- Anchors the rear end of the cylinder that extends a telescopic grabber boom under water.
- Stands on the boom's upper face: a square aluminium tube, 170 mm wide, 8 mm wall, closed to tools from inside.
- Datum: the tube's upper face, below the pin's axis. The pin is 16 mm and upright. The cylinder's eye is centred 38 mm above the face, 22 mm high, 14 mm radius.
- The cylinder leaves forward. Its body is 48 mm across and starts 18 mm ahead of the pin.
- Load: 27.6 kN backward as the boom extends, less in the other direction.
- The cylinder must come off for service.
- 10 a year, in seawater.

The push acts 38 mm above the tube, so the bracket must resist sliding and tipping. I mill it from a block of 6061-T6, since a welded lug would soften just where the pin bears.

The foot is 80 x 140 x 12 mm, and the cylinder's body passes 2 mm over it. Two 12 mm dowels take the push: 27,600 / (2 x 113) = 122 MPa in shear, and 144 MPa on the tube's 8 mm wall. Their holes are reamed through bracket and boom together. Four M8 screws, at ±26 by ±60 mm, only resist tipping: about 7.6 kN on each front one.

The upright is 28 mm thick. A window 44 mm wide and 23 mm high passes the eye with 0.5 mm above and below. A pull-out pin is pressed in from the top and held on both sides of the eye, so it works in double shear. The window's 6.5 mm corners suit a 12 mm cutter.

The part in build123d (millimetres):

```python
"""Boom bracket. Stands on the outer boom and holds the cap of the extension cylinder, which leaves toward +x."""

import math
from collections import namedtuple
from build123d import *

def grid(us, vs):
    return [(u, v) for u in us for v in vs]


def both(size):
    return -size, size


def pressed(diameter):
    """The reamed hole that grips a dowel."""
    return round(diameter - SEAT_GRIP, 2)


CLEAR = {3: 3.4, 4: 4.5, 5: 5.5, 6: 6.6, 8: 9, 10: 11, 12: 13.5, 16: 17.5, 20: 22, 24: 26, 30: 33}
SEAT_GRIP = 0.03
Ram = namedtuple("Ram", "name gland bore rod outside thread pin bush eye width lug flange screw land nose piston collar reach stub stub_pitch stub_length cord groove")
SMALL = Ram("Small", "Small", 40, 20, 48, 43, 16, 18, 14, 22, 18, 4, 11, 7, 5, 20, 10, 28, 12, 1.25, 16, 2.5, 3.4)
SHEAR_DOWEL = 12
BOOM_OUTER = 170
BOOM_RAM_Z = 123
BRACKET_FOOT = (80, 140, 12)
BRACKET_SCREWS = grid(both(26), both(60))
BRACKET_DOWELS = grid((-26,), both(30))
ADD = Mode.ADD
CUT = Mode.SUBTRACT
ORIGIN = [(0, 0)]


def closed(corners):
    """A face through corners, each a point or the start, middle and end of an arc."""
    edges = []
    for here, after in zip(corners, corners[1:] + corners[:1]):
        if len(here) == 3:
            edges.append(Edge.make_three_point_arc(*here))
        if (here[-1] - after[0]).length > 1e-6:
            edges.append(Edge.make_line(here[-1], after[0]))
    face = Face(Wire(edges))
    return face if face.normal_at().Z > 0 else -face


def outline(points):
    """A polygon of (u, v) or (u, v, corner radius)."""
    spots, corners = [Vector(p[0], p[1]) for p in points], []
    for k, spot in enumerate(spots):
        radius = points[k][2] if len(points[k]) > 2 else 0
        back, on = (spots[k - 1] - spot).normalized(), (spots[(k + 1) % len(spots)] - spot).normalized()
        half = math.acos(max(-1, min(1, back.dot(on)))) / 2
        if radius:
            leg = radius / math.tan(half)
            corners.append((spot + back * leg, spot + (back + on).normalized() * (radius / math.sin(half) - radius), spot + on * leg))
        else:
            corners.append((spot,))
    return closed(corners)


def rect(u0, u1, v0, v1, radius=0):
    return outline([(u0, v0, radius), (u1, v0, radius), (u1, v1, radius), (u0, v1, radius)])


def plate(width, height, radius=0, centre=(0, 0)):
    return rect(centre[0] - width / 2, centre[0] + width / 2, centre[1] - height / 2, centre[1] + height / 2, radius)


def disc(diameter, centre=(0, 0)):
    return Face(Wire.make_circle(diameter / 2, Plane((*centre, 0))))


def prism(sketch, axis, start, end, mode=ADD):
    """Extrudes a sketch along x (drawn in y, z), y (drawn in x, z) or z (drawn in x, y)."""
    plane, way = {"x": (Plane.YZ, Vector(1, 0, 0)), "y": (Plane.XZ, Vector(0, 1, 0)), "z": (Plane.XY, Vector(0, 0, 1))}[axis]
    faces = [Pos(way * min(start, end)) * (plane * face) for face in (sketch if isinstance(sketch, list) else [sketch])]
    extrude(Sketch(faces), abs(end - start), dir=way, mode=mode)


def holes(points, diameter, axis, start, end):
    prism([disc(diameter, p) for p in points], axis, start, end, CUT)


EYE_GAP = SMALL.width + 1

middle, (length, width, thickness) = BOOM_RAM_Z - BOOM_OUTER / 2, BRACKET_FOOT
with BuildPart() as bracket:
    prism(plate(length, width, 10), "z", 0, thickness)
    prism(plate(28, width), "z", 0, middle + 23)
    prism(plate(44, EYE_GAP, 6.5, (0, middle)), "x", -20, 20, CUT)
    holes(ORIGIN, pressed(SMALL.pin), "z", 0, middle + 23)
    holes(BRACKET_SCREWS, CLEAR[8], "z", 0, thickness)
    holes(BRACKET_DOWELS, pressed(SHEAR_DOWEL), "z", 0, thickness)

result = bracket.part
```
